Behind the 8 mm side plate of an oil-filled chain case, something must take the six M14 bolts that clamp a wheel-bearing housing to the outside. The bolts stand on a 204 mm circle and reach 13.6 mm past the plate's inner face; the plate has an opening 110 x 78 mm in the middle for the axle, which must stay free, and the chain's pins pass 29 mm from that inner face. The housing slides to tension the chain and is then held by clamping against a pull of up to 17 kN from chain and tyre together, no oil may reach the bolts, and 200 are needed a year.

Through-threads would let oil creep along the bolts, so all six holes are blind. That sets the thickness: 17 mm of thread, 20 mm drilled at full diameter and 3.6 mm for the drill's point leave 1.4 mm of steel in a 25 mm plate. The chain still passes 4 mm clear.

One ring in place of six nuts can be seal-welded round its rim and its bore. It is laser-cut from S355, drilled and tapped, and the threads are chased after welding. With an outside of 236 mm and a bore of 172, there are 9 mm of steel on each side of a thread, and the weld stays 31 mm from the ends of the axle's opening.

Six class 8.8 bolts at about 50 kN each hold 36 kN at a friction of 0.12, against 17.

CAD program (FreeCAD, mm):

```python
"""Nut ring. Seal-welded to the inner face of the case's side plate, round its rim and its bore. Its holes are blind, so that no oil reaches the bolts.
z = 0 is the face toward the chain; the holes open at z = 25, the face that lies on the plate."""

import math
import FreeCAD as App
import Part
from FreeCAD import Vector

PITCH = {3: 0.5, 4: 0.7, 5: 0.8, 6: 1, 8: 1.25, 10: 1.5, 12: 1.75, 14: 2, 16: 2}
HOUSING_PCD = 204
NUT_RING_W, NUT_RING_T, NUT_RING_THREAD, NUT_RING_DRILL = 32, 25, 17, 20


def polar(r, degrees):
    return r * math.cos(math.radians(degrees)), r * math.sin(math.radians(degrees))


def bolt_circle(d, count, start=0):
    return [polar(d / 2, start + 360 * k / count) for k in range(count)]


HOUSING_BOLTS = bolt_circle(HOUSING_PCD, 6, 30)


def nut_ring_blank():
    blank = Part.makeCylinder((HOUSING_PCD + NUT_RING_W) / 2, NUT_RING_T)
    return blank.cut(Part.makeCylinder((HOUSING_PCD - NUT_RING_W) / 2, NUT_RING_T))


core = (14 - PITCH[14]) / 2
tip = core * math.tan(math.radians(31))
tapped = Part.makeCylinder(7, NUT_RING_THREAD, Vector(0, 0, -NUT_RING_THREAD)).multiFuse([
    Part.makeCylinder(core, NUT_RING_DRILL - NUT_RING_THREAD, Vector(0, 0, -NUT_RING_DRILL)),
    Part.makeCone(0, core, tip, Vector(0, 0, -NUT_RING_DRILL - tip)),
]).removeSplitter()

nut = nut_ring_blank()
for x, y in HOUSING_BOLTS:
    nut = nut.cut(tapped.translated(Vector(x, y, NUT_RING_T)))

result = nut.removeSplitter()
Part.show(result)
```
